On top of a lift's steel column, 40 mm in diameter, this part carries a level aluminium arm 28 mm thick, from which a vacuum lid hangs 304 mm away. The column ends 8 mm below the arm's underside, and the arm's round end, 92 mm across, has a locating bore of 45 mm, 2.5 deep, on the column's axis; the arm may not turn on the column, and must come off for service without disturbing the column's joint. Lid and cargo weigh 240 N, which makes 73 Nm at the column, the deck lies 22 mm below the arm when the lift is down and nothing may touch it, the machine stands in a clean room and is wiped with alcohol, and 40 are needed a year.

Two joints share one disc, so their screws are kept on separate circles. Three countersunk M8 go down into the column on a 23 mm circle, and four M8 go up into the arm on a 62 mm circle. The arm can then be taken off while the column stays tight.

The disc is 84 mm across, inside the arm's 92, and 10 thick. With 8 mm screw heads below it, it takes 18 of the 22 mm above the deck. A recess of 40.05 mm, 2 deep, centres it on the column, and a 44.95 mm spigot, 2 high, centres the arm. The spigot also gives the countersunk heads depth to sink into.

Even if one column screw took the whole moment, it would see 73,000 / 31.5 = 2.3 kN, little for an M8. A 5 mm dowel hole at radius 34, toward the lid, stops the arm from turning.

It is turned from 304, which needs no coating in a clean room.

The model, in OpenSCAD:

```openscad
// Column head.

$fn = 180;

CLEAR_8 = 9;  // clearance hole
COUNTERSINK = 2.26;
LEAD = 0.5;
COLUMN_D = 40;
ARM_DOWEL_R = 34;
DOWEL_D = 5;
HEAD_D = 84;
HEAD_T = 10;
HEAD_PCD = 62;
HEAD_SPIGOT = 45;
COLUMN_PCD = 23;
PILOT = 2;
PILOT_PLAY = 0.05;
eps = 0.01;


module bolt_circle(d, count, start = 0, z = 0) {
    for (k = [0 : count - 1])
        rotate([0, 0, start + 360 * k / count])
            translate([d / 2, 0, z])
                children();
}

module bore(d, low, high) {
    translate([0, 0, low - eps])
        cylinder(d = d, h = high - low + 2 * eps);
}

module countersink(d) {
    r = COUNTERSINK * d / 2;
    translate([0, 0, -r])
        cylinder(r1 = 0, r2 = r + eps, h = r + eps);
}

// Flange with its spigot on top and the column's recess below
module blank() {
    r = HEAD_D / 2;
    spigot_r = (HEAD_SPIGOT - PILOT_PLAY) / 2;
    recess_r = (COLUMN_D + PILOT_PLAY) / 2;
    top = HEAD_T + PILOT;
    rotate_extrude()
        polygon([
            [0, PILOT],
            [recess_r, PILOT],
            [recess_r, 0],
            [r - LEAD, 0],
            [r, LEAD],
            [r, HEAD_T - LEAD],
            [r - LEAD, HEAD_T],
            [spigot_r, HEAD_T],
            [spigot_r, top - LEAD],
            [spigot_r - LEAD, top],
            [0, top]
        ]);
}

module head() {
    difference() {
        blank();
        bolt_circle(HEAD_PCD, 4, 45) bore(CLEAR_8, 0, HEAD_T);
        bolt_circle(COLUMN_PCD, 3) bore(CLEAR_8, 0, HEAD_T);
        translate([-ARM_DOWEL_R, 0, 0]) bore(DOWEL_D, 0, HEAD_T);
        bolt_circle(COLUMN_PCD, 3, z = HEAD_T + PILOT) countersink(8);
    }
}

head();
```
